- Closes the open rear end of an arm's box tube against dust and damp.
- The tube's end is square, 101.6 mm high and 76.2 mm wide, with 6.4 mm outer corners and a 3.2 mm wall. The cap is fixed there for good.
- Directly behind hangs a brake cylinder. Its flat face stands 6 mm from the tube's end, and it must come off for service.
- The brake's shelf lies flat on the tube's top and runs back over the cap. A stiffening plate lies flat on each side of the tube, flush with its end. All three are welded on after the cap.
- No load. 60 a year.

With no load to carry, the gap behind limits the thickness. Plate of 4.76 mm leaves 1.2 mm to the brake; the next size up, 6.35 mm, would hit it.

I lay the cap on the end rather than inside it, so the tube's bore needs no fitting. Its outline is the tube's own, 101.6 x 76.2 mm with 6.4 mm corners. The weld runs round the seam from outside and must not build up on the rear face. The shelf and the side plates leave no room for a bead, so it is ground flush on the top and both sides before they go on.

It is laser-cut from S235, which welds readily to the tube. There are no holes, so the end is shut once the seam is closed.

The model, in CadQuery:

```python
"""Forearm cap."""

import cadquery as cq

T5 = 4.76
TUBE_HEIGHT = 101.6
TUBE_WIDTH = 76.2
TUBE_R = 6.4

length = TUBE_HEIGHT
width = TUBE_WIDTH
thickness = T5
corner = TUBE_R

result = (
    cq.Workplane("XY")
    .rect(length, width)
    .extrude(thickness)
    .edges("|Z")
    .fillet(corner)
)
```
